Carries a battery pack's current from a fuse on the end of its cell to the circuit board beyond the other end. Datum: centre of the cell's end face, x along the cell, y across, z up, in mm.

- Fuse tab: nickel, 3 wide about z 0, y −10 to −4, outer face at x −0.95.
- Cell's side: covered by adhesive insulating film, outer face at y −17.05, z −3 to 3, up to x 51.
- Board: top at z −3.55, edge at y −16.85. The pad's centre is at x 54.3, and 4.5 is free inwards from the edge.
- A plastic wall lies at y −17.5. The cell can shift 0.1 towards it, and the two must not touch.
- The cell can also slide 0.25 either way along x. The board is fixed.
- 1 A continuous, 45 °C; under 3.5 A/mm².
- Joints must survive a 1 m drop.
- 200,000 a year.

One strip does the whole run: 3 x 0.15 mm nickel silver, stamped in a progressive die. It spot-welds to the fuse's nickel tab and solders to the board. At 1 A it carries 2.2 A/mm², and over about 69 mm it drops some 0.04 V.

The strip lies flat on the film, with its outer face at y −17.2. That leaves 0.3 mm to the wall, or 0.2 mm when the cell shifts.

At the cell's end it turns the corner and laps the fuse tab by 4 mm, enough for the spot welds. At the other end a leg 3 mm wide drops to the board, and a foot folds 4.5 mm inwards onto the pad.

All bends have an inside radius of 0.3 mm, twice the thickness. The free corners are rounded to 0.5 mm against snagging. The inner corner where the leg leaves the strip is rounded to 0.25 mm against tearing, as the fold beside it leaves only 0.3 mm of flat strip.

Between the film's end and the leg the strip has a U-shaped fold, from x 51 to 52.5 and 2 mm deep inwards. It is there for the 1 m drop: the strip is stuck to a cell that can slide 0.25 mm either way and soldered to a board that cannot. A straight strip would have no slack, and the solder joint would take the cell's jolt, up to some 200 N before the strip yields (0.45 mm² at about 450 MPa).

The fold opens or closes by the 0.25 mm instead. It takes a slight set at a full slide, with about 1% strain, and so passes on only the force that bends it:

- Bending moment at yield: 450 x 3 x 0.15² / 4 = 7.6 N·mm.
- Force over the 2 mm depth, bending at crown and root: 2 x 7.6 / 2 = 7.6 N, say 8 N.
- On the solder, 3.5 mm lower, under 4.2 x 3 mm of flat foot: 8 x 3.5 / (4.2 x 3² / 6) = 4.4 MPa. Solder bears some 30 MPa, so the joint holds.

CAD program (CadQuery, mm):

```python
"""Positive lead. From the PTC round the cell's corner and along its side; a foot folds onto the board."""

import cadquery as cq

PROUD = 0.3
FLOOR = 1
BAY_FLOOR = 1.7  # over and under the board, where no cell backs a thumb's push
SEAT_H = 0.6
TAPE_T = 0.6
FILM_T = 0.15
FILM_OVER = 1  # past the cell's end
CELL_L = 50
CELL_W = 33.8
CELL_T = 10.5
CELL_X = -36.5
PTC_L = 8
PTC_T = 0.8
PTC_TAB = 6
LEAD_W, LEAD_T, LEAD_R, LEAD_TIP_R, LEAD_LAP = 3, 0.15, 0.3, 0.5, 4
FOOT_X, FOOT_L = 17.8, 4.5  # where the leads lie on the board
FOLD_DEPTH = 2  # slack for the cell's slide, between film and leg
ARMPIT_R = 0.25  # fits the flat between fold and leg
BOARD_T = 1
FLOOR_Z, BAY_Z = PROUD + FLOOR, PROUD + BAY_FLOOR
CELL_Z = FLOOR_Z + TAPE_T + CELL_T / 2
BOARD_Z = BAY_Z + SEAT_H
BOARD_TOP = BOARD_Z + BOARD_T
DROP = CELL_Z - BOARD_TOP
LEAD_Y = -CELL_W / 2 - FILM_T
STACK = FILM_T + PTC_T
PLUS_PATH = [(CELL_L, LEAD_Y), (-STACK, LEAD_Y), (-STACK, LEAD_LAP - PTC_L / 2 - PTC_TAB)]
FOLD_PATH = [(CELL_L, LEAD_Y), (CELL_L + FILM_OVER, LEAD_Y + FOLD_DEPTH), (FOOT_X - CELL_X + LEAD_W / 2, LEAD_Y)]
PLUS_FOOT_PATH = [(LEAD_Y + FOOT_L, LEAD_T - DROP), (LEAD_Y, LEAD_T - DROP), (LEAD_Y, 0)]


def bent(workplane, path, radius, thickness):
    """Section of a strip whose inside face follows the path."""
    (right, _), (x, y), (_, top) = path
    return (
        workplane.moveTo(right, y)
        .lineTo(x + radius, y)
        .tangentArcPoint((x, y + radius), relative=False)
        .lineTo(x, top)
        .lineTo(x - thickness, top)
        .lineTo(x - thickness, y + radius)
        .tangentArcPoint((x + radius, y - thickness), relative=False)
        .lineTo(right, y - thickness)
        .close()
    )


def folded(workplane, path, radius, thickness):
    """Section of a straight strip with a U-shaped fold; the path's middle point gives the fold's start and top."""
    (left, y), (start, top), (right, _) = path
    outside = radius + thickness
    middle, end = start + radius + outside, start + 2 * (radius + outside)
    low, high = y + radius, top - outside
    return (
        workplane.moveTo(left, y)
        .lineTo(start, y)
        .tangentArcPoint((middle - outside, low), relative=False)
        .lineTo(middle - outside, high)
        .tangentArcPoint((middle + outside, high), relative=False)
        .lineTo(middle + outside, low)
        .tangentArcPoint((end, y), relative=False)
        .lineTo(right, y)
        .lineTo(right, y - thickness)
        .lineTo(end, y - thickness)
        .tangentArcPoint((middle + radius, low), relative=False)
        .lineTo(middle + radius, high)
        .tangentArcPoint((middle - radius, high), relative=False)
        .lineTo(middle - radius, low)
        .tangentArcPoint((start, y - thickness), relative=False)
        .lineTo(left, y - thickness)
        .close()
    )


strip = bent(cq.Workplane("XY"), PLUS_PATH, LEAD_R, LEAD_T).extrude(LEAD_W / 2, both=True)
fold = folded(cq.Workplane("XY"), FOLD_PATH, LEAD_R, LEAD_T).extrude(LEAD_W / 2, both=True)
foot = bent(
    cq.Workplane("YZ").workplane(offset=FOOT_X - CELL_X), PLUS_FOOT_PATH, LEAD_R, LEAD_T
).extrude(LEAD_W / 2, both=True)
lead = strip.union(fold).union(foot)

# the tips' corners, then the armpit between strip and foot
armpit = cq.Vector(FOOT_X - CELL_X - LEAD_W / 2, LEAD_Y - LEAD_T / 2, -LEAD_W / 2)
corners = lead.edges().filter(lambda edge: abs(edge.Length() - LEAD_T) < 1e-4)
lead = corners.filter(lambda edge: (edge.Center() - armpit).Length > 1e-4).fillet(LEAD_TIP_R)
lead = lead.edges(cq.NearestToPointSelector(armpit.toTuple())).fillet(ARMPIT_R)

result = lead
```
